Front and roof of the control column on a carton scale. Datum: foot of the front face, on the column's middle.

- Side sheets stand 292.6 apart and are cut to follow this part. The back sheet's outer face is 180 behind the foot, and the roof, 910 up, covers its edge.
- Touch panel: cut-out 192 x 138, bezel 200 x 155, middle about 780 up. The operator's eyes are some 260 above it and 770 in front.
- Emergency stop: hole 22.5, with a 60 mm disc, 78 to the right and 622 up; pressed with 30 N.
- A plate with 6 kg of switchgear hangs inside on five M6 studs, at 52 and 572 up, 105 either side, and at 287 on the middle.
- Damp wiping daily; water must not lie on the front or enter at a joint there.
- 200 needed a year.

One sheet bent twice makes front, screen face and roof, so there is no joint across the front for water to enter.

The operator looks down at the screen at about 19° (260 over 770). Leaning the upper part back 12° brings the screen within 7° of square to that view. The crease is at 652, where the stop button's disc ends. The cut-out's middle is 132 up the slope. The roof turns back through a 35 radius and ends flush with the back sheet.

I choose 304 at 1.2 thick: it takes welded studs and needs no paint. The sheet is laser cut with both openings, bent, welded to its neighbours and brushed. Its foot and rear roof edge, which are outer corners of the column, are broken 0.2.

The part in CadQuery (millimetres):

```python
"""Column front."""

import math
import cadquery as cq

SHEET_BREAK = 0.2  # brushed off the cut edges that a hand meets, on sheets too large for the tumbler
STAND_Z1 = 550
PAD_T = 8
COLUMN_W = 295
COLUMN_TOP = 1468
COLUMN_CREASE = 1210
COLUMN_LEAN = 12
COLUMN_R = 35
COLUMN_T = 1.2
COLUMN_D = 180
COLUMN_Z0 = STAND_Z1 + PAD_T
COLUMN_H = COLUMN_TOP - COLUMN_Z0
COLUMN_IN = COLUMN_W - 2 * COLUMN_T
HMI_UP = 132
HMI_CUT = (192, 138)
ESTOP_X = 78
ESTOP_Z = 1180
ESTOP_HOLE = 22.5

lean = math.radians(COLUMN_LEAN)
crease_z = COLUMN_CREASE - COLUMN_Z0
top_y = (COLUMN_TOP - COLUMN_CREASE) * math.tan(lean)

# outer and inner corners of the two bends, as (y, z)
top_out = (top_y, COLUMN_H)
top_in = (top_y + COLUMN_T * math.tan(math.pi / 4 - lean / 2), COLUMN_H - COLUMN_T)
crease_out = (0, crease_z)
crease_in = (COLUMN_T, crease_z - COLUMN_T * math.tan(lean / 2))

COLUMN_PROFILE = [
    (COLUMN_D, COLUMN_H), top_out, crease_out, (0, 0),
    (COLUMN_T, 0), crease_in, top_in, (COLUMN_D, COLUMN_H - COLUMN_T),
]
HMI_SEAT = cq.Plane(
    origin=(0, 0, crease_z),
    xDir=(1, 0, 0),
    normal=(0, -math.cos(lean), math.sin(lean)),
)

sheet = cq.Workplane("YZ").polyline(COLUMN_PROFILE).close().extrude(COLUMN_IN / 2, both=True)
for corner, radius in [
    (top_in, COLUMN_R - COLUMN_T),
    (top_out, COLUMN_R),
    (crease_in, COLUMN_T),
    (crease_out, 2 * COLUMN_T),
]:
    sheet = sheet.edges(cq.selectors.NearestToPointSelector((0, *corner))).fillet(radius)

hmi_window = (
    cq.Workplane(HMI_SEAT)
    .center(0, HMI_UP)
    .placeSketch(cq.Sketch().rect(*HMI_CUT).vertices().fillet(1))
    .extrude(-COLUMN_T)
)
estop_hole = (
    cq.Workplane("XZ")
    .center(ESTOP_X, ESTOP_Z - COLUMN_Z0)
    .circle(ESTOP_HOLE / 2)
    .extrude(-COLUMN_T)
)
sheet = sheet.cut(hmi_window).cut(estop_hole)

# its two ends are outer corners of the column; its sides butt on the side sheets
sheet = sheet.edges("|X").edges("(<Y and <Z) or (>Y and >Z)").chamfer(SHEET_BREAK)

result = sheet
```
